This is the inside of a toy robot's left hand: something that looks like a thumb and curled fingers, and from which a 50 g toy can hang. Nothing in it moves.

Take x from the elbow axis toward the fingertips, y backward, z away from the body. The white palm has an opening on its inner face, at z = 2.6, from x = 33.5 to 54.7 and y = −7.7 to 7.7. In it, at z = 4.2, stand a boss with a pilot hole for a 2 mm screw at (38.6, 0) and a rib across the hand at x = 50. The screw comes from the body's side.

The toy's loop hangs near x = 47. When the robot pushes itself up from the floor, the fingers may take half its weight, 4.6 N. Children's hands touch it, so no sharp tips. 20,000 a year.

Slim fingers that take 4.6 N want a strong plastic, so thumb, fingers and their base are one moulding in PA6-GF30.

The base is a plate 1.6 mm thick that fills the opening with 0.1 of room and rests on boss and rib, flush with the palm. One screw holds it; the opening's edges keep it from turning.

Three fingers, each about 2.6 mm wide, rise at the far end and curl back toward the wrist. Between their tips and the plate is a hook about 8 mm wide for the toy's loop. They join the plate over 3.8 mm, where the floor's push gives 4.6 × 14 / (3 × 2.7 × 3.8² / 6) = 3.3 MPa. The thumb, about 3.3 mm wide, stands at the front edge and curls the other way.

The profiles run along y, so the mould opens across the fingers and the curls need no loose cores. A slide forms the gaps between the fingers, which taper from 1.5 to about 1.2 mm, and the screw hole. It also forms the gap between thumb and fingers, as their curls cross by about 2 mm in side view. Parallel walls would drag on the slide there, so this gap tapers like the others. Tips are rounded.

The model, in CadQuery:

```python
"""Left claw."""

import cadquery as cq

DRAFT = 0.6  # on the straight walls of mouldings
CLEAR = 2.2
BOSS_D = 4.4
PALM_IN = 2.6
SPINE_T, SPINE_X, SPINE_HALF = 1.6, (33.6, 54.6), 7.6
CLAW_SCREW, CLAW_SEAT = (38.6, 0), 2.2
FINGER_W, FINGER_GAP, THUMB_Y = 2.7, 1.2, 4.3
THUMB = [(3.4, 33.8), (-2.5, 33.8), (-2.5, 38.6, 0.5), (-7.2, 40.6, 1.5), (-7.8, 44.6, 0.8), (-5.6, 48.2, 0.6), (-2.4, 46.4, 0.6), (-0.6, 43.6, 0.5), (3.4, 44)]  # z, x
FINGER = [(3.4, 53.4), (3.4, 49.6), (-5.2, 50.6, 0.6), (-6.6, 47, 0.6), (-5.6, 44.6, 0.6), (-8, 43.2, 0.8), (-11.8, 45.8, 1.2), (-8.8, 56.4, 1.5), (2.5, 56.8), (2.5, 53.4)]


def shape(corners):
    """A closed outline through (x, y) or (x, y, radius) corners."""
    points = [cq.Vector(c[0], c[1], 0) for c in reversed(corners)]
    sketch = cq.Sketch().face(cq.Wire.makePolygon(points, close=True))
    for x, y, *radius in corners:
        if radius:
            corner = cq.selectors.NearestToPointSelector((x, y, 0))
            sketch = sketch.vertices(corner).fillet(radius[0]).reset()
    return sketch


FINGERS = [THUMB_Y - k * (FINGER_GAP + FINGER_W) for k in (1, 2, 3)]


def finger_gaps():
    """What the mould's slide fills, from the thumb on; each gap widens toward its mouth."""
    return (
        cq.Workplane("XY", origin=(0, 0, -14))
        .pushPoints([(46.5, y + FINGER_W + FINGER_GAP / 2) for y in FINGERS])
        .rect(27, FINGER_GAP + 0.3)
        .extrude(PALM_IN + 0.3 + 14, taper=DRAFT)
    )


def make_right_claw():
    """Thumb and three curled fingers on a spine that closes the palm; y forward."""
    spine = cq.Workplane("ZX", origin=(sum(SPINE_X) / 2, THUMB_Y, PALM_IN + SPINE_T / 2))
    claw = spine.rect(SPINE_T, SPINE_X[1] - SPINE_X[0]).extrude(SPINE_HALF - THUMB_Y, taper=DRAFT)
    claw = claw.union(
        spine.rect(SPINE_T, SPINE_X[1] - SPINE_X[0]).extrude(-SPINE_HALF - THUMB_Y, taper=DRAFT, combine=False)
    )

    # Thumb and fingers start 0.1 inside the gap between them, so that it cuts drafted walls on both.
    gaps = finger_gaps()
    thumb_start = THUMB_Y - 0.1
    thumb = (
        cq.Workplane("ZX", origin=(0, thumb_start, 0))
        .placeSketch(shape(THUMB))
        .extrude(SPINE_HALF - thumb_start, taper=2)
        .cut(gaps)
    )
    finger_start = THUMB_Y - FINGER_GAP + 0.1
    fingers = (
        cq.Workplane("ZX", origin=(0, finger_start, 0))
        .placeSketch(shape(FINGER))
        .extrude(FINGERS[-1] - finger_start, taper=DRAFT)
        .cut(gaps)
    )

    boss = (
        cq.Workplane("XY", origin=(*CLAW_SCREW, PALM_IN + 0.5))
        .circle(BOSS_D / 2)
        .extrude(CLAW_SEAT - PALM_IN - 0.5, taper=DRAFT)
    )
    screw_hole = (
        cq.Workplane("XY", origin=(*CLAW_SCREW, CLAW_SEAT))
        .circle(CLEAR / 2)
        .extrude(PALM_IN + SPINE_T - CLAW_SEAT)
    )
    return claw.union(thumb).union(fingers).union(boss).cut(screw_hole)


def make_left_claw():
    return make_right_claw().mirror("XZ")


result = make_left_claw()
```
